Cover the lead outlet on a motor's flat side, to IP55. Coordinates lie on the milled seat: x across, y to the rear. Beneath are a window, 14 x 7.5 mm, from y = -2.75 to 4.75; a 6 mm hole at (0, 14.25); and an earth screw at (4.2, 19.5), its head 5.6 mm across, with its top 3.6 mm above the seat. Four blind M2.5 holes for the cover's screws, with 3.7 mm of thread, lie at (±12, -1.25) and (±10, 27.2).

Two leads leave forward, 6 mm above the seat: 6 mm thick at x = 3.5, and 4 mm at x = -4.5. Each has a rubber grommet, 4 mm long and 2.2 mm thicker than the lead, and inside a crimped ferrule, 3 mm long and 1.2 mm thicker. A pull of 80 N on either lead must end here.

A 1.2 mm rubber pad seals the outline and wants 0.2 mm of squeeze. In front of y = -7 the flats stand 0.8 mm higher. Stay within 15 mm of height, 40 mm of width and y = 31.5. The housing gets hot, about 90 C; 20,000 a year.

An insulating box over live wires calls for a flame-retardant plastic, and PBT with 30% glass stays stiff at 90 C. It is injection-moulded, open below, with a slide for the lead bores.

The box is 18 mm wide with 1.5 mm walls. The larger ferrule reaches 9.6 mm above the seat and the roof's inside lies at 9.7 mm, which makes the hood 11.2 mm high. Each ferrule bears on the front wall round a hole 0.2 mm larger than its lead. On the thinner lead 80 N presses on 7.4 mm², or 11 MPa. Outside that wall, bores 2 mm larger than the leads squeeze the grommets.

The walls end 1 mm above the seat, and round feet at the four M2.5 screws reach down to it. So the feet set the pad's 0.2 mm squeeze, however hard the screws are driven, and the front clears the raised flat. Two ribs stand 1.1 mm higher than the front screws' heads and guard them.

The part in build123d (millimetres):

```python
"""Power hood."""

from build123d import *

DRAFT = 1
MOULD_R = 0.4
CLEARANCE = {2: 2.2, 2.5: 2.7, 3: 3.4, 4: 4.5}
HOOD_H, HOOD_WALL, HOOD_FRONT, HOOD_BACK, HOOD_EDGE = 11.2, 1.5, 7, 4.5, 5
RIB_T, RIB_H, RIB_REACH = 2.8, 8.2, 14.5
POWER_HALF = 9
POWER_EAR = 5
LOW_EAR = 3
EAR_AT = 3
EAR_R = 2.7
FOOT_D = 5
EAR_Y = (HOOD_BACK - HOOD_FRONT) / 2
POWER_BACK, TAIL_SCREW_X = 24.5, 10  # the hood runs on over the 6 mm hole and the earth screw
PAD_T = 1.2
SQUEEZE = 0.2
POWER_LEAD = 6
BRAKE_LEAD = 4
POWER_LEAD_X = -3.5
BRAKE_LEAD_X = 4.5
LEAD_H = 6
GLAND_L = 5
GLAND_GAP = 1
LEAD_PLAY = 0.2
MIDDLE = (Align.CENTER, Align.CENTER, Align.MIN)


def section(points):
    """A half section through (radius, z), to be revolved."""
    with BuildSketch(Plane.XZ) as sketch:
        with BuildLine():
            Polyline(*[p for p, before in zip(points, [None, *points]) if p != before], close=True)
        make_face()
    return sketch.sketch


def revolved(points):
    with BuildPart() as part:
        revolve(section(points), Axis.Z)
    return part.part


def tapered(sketch, start, end, angle):
    """The sketch raised from z = start to z = end, its walls leaning in by the draft angle."""
    with BuildPart() as part:
        extrude(Pos(0, 0, start) * sketch, abs(end - start), dir=(0, 0, end - start))
        draft(part.faces().filter_by(Plane.XY, reverse=True), Plane((0, 0, start), z_dir=(0, 0, end - start)), angle)
    return part.part


def hood_screws(half):
    return [(side * (half + EAR_AT), EAR_Y) for side in (-1, 1)]


TAIL_SCREWS = [(side * TAIL_SCREW_X, POWER_BACK + EAR_R) for side in (-1, 1)]
HOOD_FLOOR = PAD_T - SQUEEZE
RIB_YS = (HOOD_BACK - RIB_T / 2, RIB_T / 2 - HOOD_FRONT)
POWER_LEADS = [(-POWER_LEAD_X, POWER_LEAD), (-BRAKE_LEAD_X, BRAKE_LEAD)]


def hood_plan(half, front, back):
    with BuildSketch() as plan:
        with Locations((0, back)):
            Rectangle(2 * half, front + back, align=(Align.CENTER, Align.MAX))
    return plan.sketch


def lead_plane(x, y):
    """Across a lead, facing the way that it leaves the hood."""
    return Plane((x, y, LEAD_H), x_dir=(1, 0, 0), z_dir=(0, -1, 0))


def hood_room(half, back):
    """The hollow of a hood, open below."""
    with BuildPart() as part:
        add(tapered(hood_plan(half - HOOD_WALL, HOOD_FRONT - HOOD_WALL, back - HOOD_WALL), HOOD_FLOOR, HOOD_H - HOOD_WALL, 0.6))
        fillet(part.faces().sort_by(Axis.Z)[-1].edges().filter_by(Axis.Y), HOOD_EDGE - HOOD_WALL)
        fillet([e for end in (0, -1) for e in part.faces().sort_by(Axis.Y)[end].edges().sort_by(Axis.Z)[1:]], MOULD_R)
    return part.part


def gland(d):
    """A lead's way through the front wall, and the grommet's bore outside it."""
    hole, bore = (d + LEAD_PLAY) / 2, d / 2 + GLAND_GAP
    return revolved([(0, -HOOD_WALL - MOULD_R), (hole, -HOOD_WALL - MOULD_R), (hole, 0), (bore - 0.05, 0), (bore, GLAND_L - 0.7), (bore + 0.25, GLAND_L), (0, GLAND_L)])


half = POWER_HALF
back = POWER_BACK
ear_height = POWER_EAR
rib_ys = RIB_YS
leads = POWER_LEADS
tail_screws = TAIL_SCREWS

with BuildPart() as part:
    add(tapered(hood_plan(half, HOOD_FRONT + GLAND_L, back), HOOD_FLOOR, HOOD_H, DRAFT))
    fillet(part.faces().sort_by(Axis.Z)[-1].edges().filter_by(Axis.Y), HOOD_EDGE)
    with BuildSketch(Plane.XY.offset(HOOD_FLOOR)):
        with Locations((0, EAR_Y)):
            RectangleRounded(2 * (half + EAR_AT + EAR_R), HOOD_FRONT + HOOD_BACK - 2 * RIB_T + 1, 1)
    extrude(amount=ear_height - HOOD_FLOOR, taper=DRAFT)
    if tail_screws:
        with BuildSketch(Plane.XY.offset(HOOD_FLOOR)):
            with Locations((0, back + EAR_R / 2)):
                RectangleRounded(2 * (TAIL_SCREW_X + EAR_R), 3 * EAR_R, EAR_R - 0.2)
        extrude(amount=LOW_EAR - HOOD_FLOOR, taper=DRAFT)
    for y in rib_ys:
        with BuildPart() as rib:
            with BuildSketch(Plane.XY.offset(HOOD_FLOOR)):
                with Locations((0, y)):
                    Rectangle(2 * RIB_REACH, RIB_T)
            extrude(amount=RIB_H - HOOD_FLOOR, taper=DRAFT)
            fillet(rib.faces().sort_by(Axis.Z)[-1].edges(), 0.7)
    add(hood_room(half, back), mode=Mode.SUBTRACT)
    for x, d in leads:
        with Locations(lead_plane(x, -HOOD_FRONT)):
            add(gland(d), mode=Mode.SUBTRACT)
    with Locations(*hood_screws(half), *tail_screws):
        Cylinder(FOOT_D / 2, HOOD_FLOOR, align=MIDDLE)
        Hole(CLEARANCE[2.5] / 2)

result = part.part
```
